A screw terminal needs the moving part that lifts a wire against a fixed bar. Heights count from its open wire floor, lengths from the screw's axis. The bar is 2.6 mm wide and lies from 2.9 to 3.7 mm; an M2.5 x 0.45 screw stands on it, turns without advancing and must drive this part up by 2.8 mm. The wire gauge is 2.8 x 2.4 mm. The pocket is 4.3 mm along the wire, 4.8 mm across, and runs from -0.85 to 9.4 mm. The 3 mm wide entry has extra room out to 3.5 mm from the axis and down to -3.3 mm. When the terminal is closed, no wire may slip in underneath. The clamping force reaches 1 kN at 0.4 Nm, the pocket's walls take the torque, and the screw should not work loose. At eight a product, 1.6 million are made each year.

A machined block would cost too much at 1.6 million a year, so I fold the cage from 0.8 mm steel strip in a progressive die. Its window is 3.0 x 3.8 mm, and the outside is 4.6 x 4 mm, too long to turn in the pocket.

The strip's two ends overlap above the bar, and the thread passes through both. One layer would hold fewer than two turns; two give 1.6 / 0.45 = 3.6. A 0.3 mm gap between the layers lets them spring under load, which locks the screw.

A tongue bends down from the floor on the entry side and reaches 3.2 mm below it. With the floor raised by 2.8 mm, it covers the entry underneath. At the floor it is 2.2 mm wide, to stay clear of the side walls' bends. That width all the way down would leave slits of about 0.4 mm at its sides, which the thinnest wires could still enter, so from halfway round its bend the tongue is 2.6 mm wide. That leaves (3.0 - 2.6) / 2 = 0.2 mm a side, or 0.3 mm at most with the cage against one wall of its pocket, too narrow for a wire of 0.4 mm.

The inside radii are only half the thickness, so the strip is folded soft, then tapped, case-hardened and zinc plated. Bending of the floor at 0.4 Nm remains to be tested.

The model, in build123d:

```python
"""Clamp cage. Folded from strip; the guard shuts the entry below the raised floor"""

from build123d import *

PLAY = 0.1
THREAD = 2.5
SHANK = 6.8
CAGE_W, CAGE_L, CAGE_T, CAGE_R, LAP_GAP, WINDOW_H = 4.6, 4, 0.8, 0.4, 0.3, 3.8
WINDOW_W, CAGE_TOP, CAGE_SIDE = CAGE_W - 2 * CAGE_T, WINDOW_H + 2 * CAGE_T + LAP_GAP, (CAGE_W - CAGE_T) / 2
CAGE_PATH = [(WINDOW_W / 2 - PLAY / 2, WINDOW_H + CAGE_T / 2), (-CAGE_SIDE, WINDOW_H + CAGE_T / 2), (-CAGE_SIDE, -CAGE_T / 2),
             (CAGE_SIDE, -CAGE_T / 2), (CAGE_SIDE, CAGE_TOP - CAGE_T / 2), (-CAGE_W / 2, CAGE_TOP - CAGE_T / 2)]
GUARD_W, GUARD_ROOT, GUARD_H, GUARD_X = WINDOW_W - 4 * PLAY, WINDOW_W - 2 * CAGE_R, 3.2, CAGE_L / 2 + CAGE_R + CAGE_T + PLAY
GUARD_PATH = [(0, -CAGE_T / 2), (GUARD_X - CAGE_T / 2, -CAGE_T / 2), (GUARD_X - CAGE_T / 2, -GUARD_H)]
OPENING = 2.9
FRONT = Plane((0, 0, 0), x_dir=(1, 0, 0), z_dir=(0, 1, 0))


def band(path, t, r):
    """The edge view of a strip, bent along its middle line with inside radius r."""
    with BuildSketch() as sketch:
        with BuildLine():
            FilletPolyline(*path, radius=r + t / 2)
        trace(line_width=t)
    return sketch.sketch


def strip(path, t, r, width):
    edge = band(path, t, r)
    with BuildPart() as bent:
        extrude(edge, width / 2, both=True)
    return bent.part


loop, guard = strip(CAGE_PATH, CAGE_T, CAGE_R, CAGE_L), strip(GUARD_PATH, CAGE_T, CAGE_R, GUARD_W)
x, y, reach = GUARD_X - CAGE_T - CAGE_R, -CAGE_T - CAGE_R, 2 * CAGE_T  # the centre of the guard's bend
with BuildPart() as notched:
    add(guard)
    for side in (1, -1):  # narrower until halfway round its bend, clear of the side walls' bends
        with BuildSketch(Plane.XY.offset(side * GUARD_ROOT / 2)):
            Polygon((-x, y), (x, y), (x + reach, y + reach), (-x, y + reach), align=None)
        extrude(amount=side * CAGE_T, mode=Mode.SUBTRACT)
with BuildPart() as cage:
    add(loop)
    add(notched.part, rotation=(0, -90, 0))
    with BuildSketch(FRONT.offset(OPENING)):  # M2.5 through both layers, which spring apart under load and lock the screw
        Circle(THREAD / 2)
    extrude(amount=SHANK, mode=Mode.SUBTRACT)

result = cage.part
```
